- Top float and outer skin of a tracked underwater vehicle; at least 400 N of net lift, at 100 m depth. Ten a year.
- Datum: vehicle's middle; z from the floor, mm. Underside at z 346.
- Four thruster ducts, 178 across, at x ±255, y ±228, reaching z 396; water must flow freely through them.
- A lifting bail, 216 x 50, and a 25 tether pass up through the middle.
- Fixing: M8 threads below at x ±368, y ±117 and ±350.
- Fender: D strip, 40 high, round the rim from the underside up; bonded, and held by eight 4.8 tapping screws at z 366: at x ±165 at nose and tail, and one at each corner.
- A transponder sits in a 130 well at x 250, y 0, under a cover on four M5 screws, 170 circle.
- Largest plan with the 22.5 deep fender: 1,250 long, 1,200 wide.
- Two upright frame plates, 20 thick, at x ±118, touch the underside from y ±132 to ±425.
- No air may stay trapped below.

Lift sets the volume. A plan of 1,066 x 1,040 with a crown 100 high leaves about 68 litres after the openings. With foam of 0.3 g/cm³ that lifts some 480 N. The grade must be closed-cell and proved at 10 bar.

At ten a year the router cuts it from block, without a mould. The deck is crowned across and falls 13° at nose and tail. The sides still keep about 41 mm of upright wall for the 40 mm fender.

The ports are 184 across, 3 mm clear of the ducts all round, with mouths rounded to 18 mm so that water enters smoothly. A 230 x 104 slot clears the bail.

Foam can't bear a screw head. The eight fixing holes are therefore 16 mm, with a 26 mm seat at z 408, for bonded sleeves. The cover's screws get 12 mm holes for bonded inserts. Eight 12 mm vents let air out. The inner four stand at x ±95, y ±338, between the frame plates and 7 mm clear of them. At x ±120 they would lie wholly on the plates' top edges, which would shut them and leave only four to work.

The part in FreeCAD (millimetres):

```python
"""Float."""

import math

import FreeCAD as App
import Part
from FreeCAD import Vector

SIDES = (-1, 1)


def polar(r, angle, z=0):
    return Vector(r * math.cos(math.radians(angle)), r * math.sin(math.radians(angle)), z)


def pos(x, y, z=0):
    return App.Placement(Vector(x, y, z), App.Rotation())


def rot(axis, angle):
    return App.Placement(Vector(0, 0, 0), App.Rotation(axis, angle))


ALONG_X, ALONG_Y, UP = Vector(1, 0, 0), Vector(0, 1, 0), Vector(0, 0, 1)
CORNERS = (45, 135, 225, 315)
FLOAT_W, FLOAT_L, FLOAT_CORNER, FLOAT_BOW = 1040, 1066, 200, 1900
FLOAT_Z, CROWN_Z, CROWN_R = 346, 446, 2700
NOSE_Z, NOSE_SLOPE, FLOAT_EDGE, MOUTH_R = 398, 13, 10, 18
PORT_X, PORT_Y, PORT_D = 255, 228, 184
HATCH_L, HATCH_W = 230, 104
FLOAT_SCREW_X, FLOAT_SCREW_YS = 368, (-350, -117, 117, 350)
SLEEVE_D = 16
SLEEVE_HEAD_D = 26
SLEEVE_SEAT_Z = 408
VENT_D, VENTS = 12, ((95, 338), (353, 418))  # the inner four open between the frame plates, whose top edges would shut them
WELL_X, WELL_D = 250, 130  # well for a transponder, under the deck cover
COVER_PCD = 170
INSERT_D, INSERT_L = 12, 25
BUMPER_H = 40
BUMPER_SCREW_X = 165
DECK_TILT = math.degrees(math.asin(WELL_X / CROWN_R))
DECK = pos(WELL_X, 0, CROWN_Z - CROWN_R * (1 - math.cos(math.radians(DECK_TILT)))) * rot(ALONG_Y, DECK_TILT)
DECK_SCREWS = [DECK * pos(*polar(COVER_PCD / 2, a)) for a in CORNERS]
BUMPER_TURN = math.degrees(math.asin(BUMPER_SCREW_X / FLOAT_BOW))
BOW_CENTRES = Vector(FLOAT_W / 2 - FLOAT_BOW, 0, 0), Vector(0, FLOAT_L / 2 - FLOAT_BOW, 0)
BOW_HALF_SPAN = (BOW_CENTRES[1] - BOW_CENTRES[0]) * 0.5
CORNER_CENTRE = BOW_CENTRES[0] + BOW_HALF_SPAN + UP.cross(BOW_HALF_SPAN) * (
    math.sqrt((FLOAT_BOW - FLOAT_CORNER) ** 2 - BOW_HALF_SPAN.Length ** 2) / BOW_HALF_SPAN.Length)
BUMPER_RUN = []  # at each end and corner
for e in SIDES:
    BUMPER_RUN.append(pos(0, e * (FLOAT_L / 2 - FLOAT_BOW)) * rot(UP, -e * BUMPER_TURN)
                      * pos(0, e * FLOAT_BOW) * rot(ALONG_X, -e * 90))
    BUMPER_RUN.append(pos(CORNER_CENTRE.x, e * CORNER_CENTRE.y) * rot(UP, -e * 45)
                      * pos(0, e * FLOAT_CORNER) * rot(ALONG_X, -e * 90))
BUMPER_SCREWS = [rot(UP, half) * pos(0, 0, FLOAT_Z + BUMPER_H / 2) * place for half in (0, 180) for place in BUMPER_RUN]


def drill(places, d, depth):
    """Tools for holes with their drill points, down from each place."""
    r, proud = d / 2, 1
    profile = Part.makePolygon([Vector(0, 0, proud), Vector(r, 0, proud), Vector(r, 0, -depth),
                                Vector(0, 0, -depth - 0.6 * r), Vector(0, 0, proud)])
    tool = Part.Face(profile).revolve(Vector(0, 0, 0), UP, 360)
    return [tool.transformed(place.toMatrix()) for place in places]


def bores(centres, d, z):
    """Tools for upright bores from z up through the deck."""
    return [Part.makeCylinder(d / 2, CROWN_Z, Vector(x, y, z)) for x, y in centres]


def float_plan():
    """Four bowed sides with round corners."""
    # where the round corner runs into the side and into the end
    side, end = [c + (CORNER_CENTRE - c) * (FLOAT_BOW / (FLOAT_BOW - FLOAT_CORNER)) for c in BOW_CENTRES]
    corner = CORNER_CENTRE + polar(FLOAT_CORNER, 45)
    half = [Vector(FLOAT_W / 2, 0, 0), side, corner, end, Vector(0, FLOAT_L / 2, 0)]
    half += [Vector(-p.x, p.y, 0) for p in (end, corner, side)]
    rim = half + [Vector(-p.x, -p.y, 0) for p in half]
    n = len(rim)
    arcs = [Part.Arc(rim[i], rim[(i + 1) % n], rim[(i + 2) % n]).toShape() for i in range(1, n, 2)]
    return Part.Face(Part.Wire(arcs))


def hatch_plan():
    r = HATCH_W / 2
    x = HATCH_L / 2 - r
    return Part.Face(Part.Wire([
        Part.LineSegment(Vector(-x, -r, 0), Vector(x, -r, 0)).toShape(),
        Part.Arc(Vector(x, -r, 0), Vector(x + r, 0, 0), Vector(x, r, 0)).toShape(),
        Part.LineSegment(Vector(x, r, 0), Vector(-x, r, 0)).toShape(),
        Part.Arc(Vector(-x, r, 0), Vector(-x - r, 0, 0), Vector(-x, -r, 0)).toShape(),
    ]))


def float_skin():
    """The float before its small holes: a crowned deck that falls away at nose and tail, with rounded ports."""
    part = float_plan().translated(Vector(0, 0, FLOAT_Z)).extrude(Vector(0, 0, CROWN_Z - FLOAT_Z + 5))
    crown = Part.makeCylinder(CROWN_R, 2 * FLOAT_L)
    crown = crown.transformed((pos(0, FLOAT_L, CROWN_Z - CROWN_R) * rot(ALONG_X, 90)).toMatrix())
    part = part.common(crown)
    for s in SIDES:
        above = Part.makeBox(2 * FLOAT_W, 2 * FLOAT_L, 200, Vector(-FLOAT_W, -FLOAT_L, 0))
        slope = pos(0, s * FLOAT_L / 2, NOSE_Z) * rot(ALONG_X, -s * NOSE_SLOPE)
        part = part.cut(above.transformed(slope.toMatrix()))
    walls = [f for f in part.Faces if f.BoundBox.ZMin < FLOAT_Z + 1 < f.BoundBox.ZMax]
    part = part.makeFillet(FLOAT_EDGE, [e for f in walls for e in f.Edges if e.BoundBox.ZMin > FLOAT_Z + 1])
    ports = bores([(s * PORT_X, e * PORT_Y) for s in SIDES for e in SIDES], PORT_D, FLOAT_Z)
    hatch = hatch_plan().translated(Vector(0, 0, FLOAT_Z)).extrude(Vector(0, 0, CROWN_Z))
    part = part.cut(ports + [hatch])
    deck = max((f for f in part.Faces if f.BoundBox.ZMin > FLOAT_Z + 1), key=lambda f: f.Area)
    rim = deck.OuterWire
    return part.makeFillet(MOUTH_R, [e for mouth in deck.Wires if not mouth.isSame(rim) for e in mouth.Edges])


FLOAT_SCREWS = [(s * FLOAT_SCREW_X, y) for s in SIDES for y in FLOAT_SCREW_YS]
FLOAT_VENTS = [(s * x, e * y) for x, y in VENTS for s in SIDES for e in SIDES]


def make_float():
    part = float_skin()
    for d, centres in ((SLEEVE_D, FLOAT_SCREWS), (VENT_D, FLOAT_VENTS), (WELL_D, [(WELL_X, 0)])):
        part = part.cut(bores(centres, d, FLOAT_Z))
    part = part.cut(bores(FLOAT_SCREWS, SLEEVE_HEAD_D, SLEEVE_SEAT_Z))
    return part.cut(drill(DECK_SCREWS, INSERT_D, INSERT_L) + drill(BUMPER_SCREWS, 3.5, 28))


result = make_float()
Part.show(result)
```
